Stacked rings hold the stator rows of a turbomolecular pump at their heights. This one is the topmost, around the first rotor row, and goes in last. Heights are from the top of the stator rim it stands on.

- Stator rim: two halves, 330.6 mm outside, 324 mm inside, 12 mm high. They must not spread.
- Next spacer, under that rim: a step 330.9 mm across and 3 mm high, then a shoulder at −15 mm reaching out to 334.7 mm.
- Casing: 335 mm bore, with a shoulder of 324 mm bore at 27.5 mm nominal that clamps the stack. The stack's height varies; this ring must bring it to 0.05 mm proud.
- Rotor tips: 320 mm across, from 1.5 to 27.5 mm. They may move outward by an estimated 1.3 mm.
- A burst blade of this row strikes it before the casing.
- High vacuum, some corrosive gas; 300 a year.

Being last in the stack, this ring takes up the height errors of everything below it. Its upper face is cut to the measured stack, nominally 27.55 mm above the stator rim, so that it stands 0.05 mm proud and the casing's shoulder clamps all the rows. It is drawn clamped, at 27.5 mm.

The 324 mm bore gives the rotor tips 2 mm, of which 1.3 mm may be used. The outside is 334.7 mm, so the casing's bore centres the ring with 0.15 mm a side. Between them is a 5.35 mm wall, which fills most of the room there to meet a burst blade; that is still to be tested.

A lip 1.85 mm thick hangs 14.5 mm down around the stator rim and keeps its halves together. It ends 0.5 mm above the next spacer's shoulder, so the clamping force goes through the rim and not the lip. A 1 mm chamfer at the top clears any radius left in the casing's corner.

It is turned aluminium 6061-T6, left bare; its life in corrosive gas is to be tested.

CAD program (build123d, mm):

```python
"""Spacer 1."""

from collections import namedtuple
from math import dist
from build123d import *

SLIP = 0.05
JOINT_Z = 229
SHOULDER_Z = 402
ROTOR_Z = 338
CASING_BORE = 335
ROTOR_TOP = 64
ROW_GAP = 1.5
Row = namedtuple("Row", "height angle blades thick root tip_angle", defaults=[None])  # angle and thickness at the root
ROTOR_ROWS = [Row(26, 57, 16, 4, 52, 34), Row(14, 49, 26, 2.8, 68, 30), Row(11, 43, 28, 2.5, 74, 24),
              Row(9, 36, 34, 2.2, 82, 21), Row(8, 33, 38, 1.8, 92, 20), Row(7, 25, 42, 1.7, 102, 16),
              Row(6, 21, 42, 1.5, 112, 14), Row(6, 18, 40, 1.4, 125, 14)]
STATOR_ROWS = [Row(12, 34, 34, 1.5, 74), Row(10, 29, 40, 1.5, 76), Row(8, 25, 40, 1.3, 82), Row(6, 20, 54, 1.2, 90),
               Row(5, 18, 58, 1, 100), Row(5, 16, 52, 1, 110), Row(4, 15, 64, 1, 120)]
MILLED_ROWS = 3  # in an air inrush these clear the rotor up to 180 mbar a row; the short ones, pressed from sheet, up to 35
SPACER_BORE, SPACER_STEP_D, SPACER_D, SPACER_STEP_H = 324, 331, CASING_BORE - 0.3, 3  # the casing centres them
ROW_Z = [ROTOR_Z + ROTOR_TOP - sum(r.height for r in ROTOR_ROWS[:k + 1] + STATOR_ROWS[:k]) - 2 * k * ROW_GAP
         for k in range(len(ROTOR_ROWS))]  # undersides
STATOR_Z = [z - ROW_GAP - row.height for z, row in zip(ROW_Z, STATOR_ROWS)]
RIM_T = [row.height if k < MILLED_ROWS else row.thick for k, row in enumerate(STATOR_ROWS)] + [0]
SPACER_Z = [z + t for z, t in zip(STATOR_Z + [JOINT_Z + 2 * SPACER_STEP_H], RIM_T)]
SPACER_H = [top - z for top, z in zip([SHOULDER_Z] + STATOR_Z, SPACER_Z)]


def outline(*corners):
    """Half a turned section, from corners (r, z) or (r, z, chamfer)."""
    points = []
    for before, (r, z, *size), after in zip(corners[-1:] + corners, corners, corners[1:] + corners):
        shares = [(to, size[0] / dist(to[:2], (r, z))) for to in (before, after) if size]
        points += [(r + (to[0] - r) * s, z + (to[1] - z) * s) for to, s in shares] or [(r, z)]
    return points


def section(points):
    with BuildSketch(Plane.XZ) as half:
        Polygon(*points, align=None)
    return half.sketch


def spacer_outline(k):
    """It stands on a stator's rim at z = 0; its lip hangs round that rim and the step of the spacer below."""
    top, lip, step = SPACER_H[k], -RIM_T[k] - SPACER_STEP_H + 0.5, SPACER_STEP_D / 2
    ledge = top - SPACER_STEP_H
    neck = [(SPACER_D / 2, ledge, 0.3), (step - SLIP, ledge), (step - SLIP, top, 0.3)] if k else [(SPACER_D / 2, top, 1)]
    return outline((SPACER_BORE / 2, 0), (step, 0), (step, lip, 0.3), (SPACER_D / 2, lip, 0.3), *neck, (SPACER_BORE / 2, top))


k = 0
points = spacer_outline(k)

with BuildPart() as piece:
    revolve(section(points))

result = piece.part
```
